A hollow shaft in the robot's elbow carries a 6806 bearing (30 × 42 × 7) with a small belt pulley next to it. I need the piece between them. It must back the bearing's inner ring and stop the belt from running off toward the bearing.

Measure from the bearing's free face. The shaft's 30.015 mm seat continues for 5.5 mm, and the belt teeth start 0.5 mm later. The teeth are 29.8 mm across the tips, and the belt's back runs at 32.2 mm. The inner ring is about 33.8 mm across; the outer ring stands still, with a wave washer against it whose bore is 36.6 mm. From 0.6 mm on, the housing has a 38 mm hole.

The piece goes on last, over the pulley, and turns with the shaft at up to 3750 rpm. Side load is only the belt's drift. 150 a year.

Because the bearing has to pass over the pulley, the belt's flange can't be part of the shaft. I make it a loose ring, turned from C45 bar and blackened.

It is 5.5 mm long and fills the rest of the seat. The bore is 30.06 mm, a gap of 0.045 on the diameter for retaining compound. That is enough for a ring that carries only the belt's drift, and it avoids pressing beside a finished bearing.

The outside has two steps. The first 2 mm are 33 mm across, so the ring touches the bearing's inner ring and clears the outer ring and washer. The rest is 36 mm across. That stands 1.9 mm above the belt's back and still turns with 1 mm to spare in the 38 mm hole.

The part in CadQuery (millimetres):

```python
"""J4 belt flange. Set on retaining compound after the bearing: it backs the inner ring and keeps the belt on its pulley."""

import cadquery as cq

FIT = 0.02  # what a pilot is smaller than its H7 bore
SHAFT_COLLAR = 6
J4_PULLEY_WIDTH, J4_PULLEY_FLANGE = 8, 33
PLATE = 6
BEARING_6806 = (30, 42, 7)
J4_SEAT = 168
J4_BEARING = 119
J4_MOTOR_FACE = 91

SHAFT_SHOULDER = J4_SEAT - SHAFT_COLLAR - J4_BEARING
SHAFT_LENGTH = J4_SEAT - SHAFT_COLLAR - J4_MOTOR_FACE - PLATE - 1
BELT_FLANGE_LENGTH = SHAFT_LENGTH - J4_PULLEY_WIDTH - 0.5 - SHAFT_SHOULDER - BEARING_6806[2]
STEP = 2
EDGE = 0.3  # chamfer on each edge that stands out

rim = (
    cq.Workplane("XY", origin=(0, 0, STEP))
    .circle((J4_PULLEY_FLANGE + 3) / 2)
    .extrude(BELT_FLANGE_LENGTH - STEP)
    .edges("%CIRCLE")
    .chamfer(EDGE)
)

result = (
    cq.Workplane("XY")
    .circle(J4_PULLEY_FLANGE / 2)
    .extrude(STEP)
    .faces("<Z")
    .edges()
    .chamfer(EDGE)
    .union(rim)
    .faces(">Z")
    .workplane(origin=(0, 0, 0))
    .hole(BEARING_6806[0] + 3 * FIT)
    .edges(cq.selectors.RadiusNthSelector(0))
    .chamfer(EDGE)
)
```
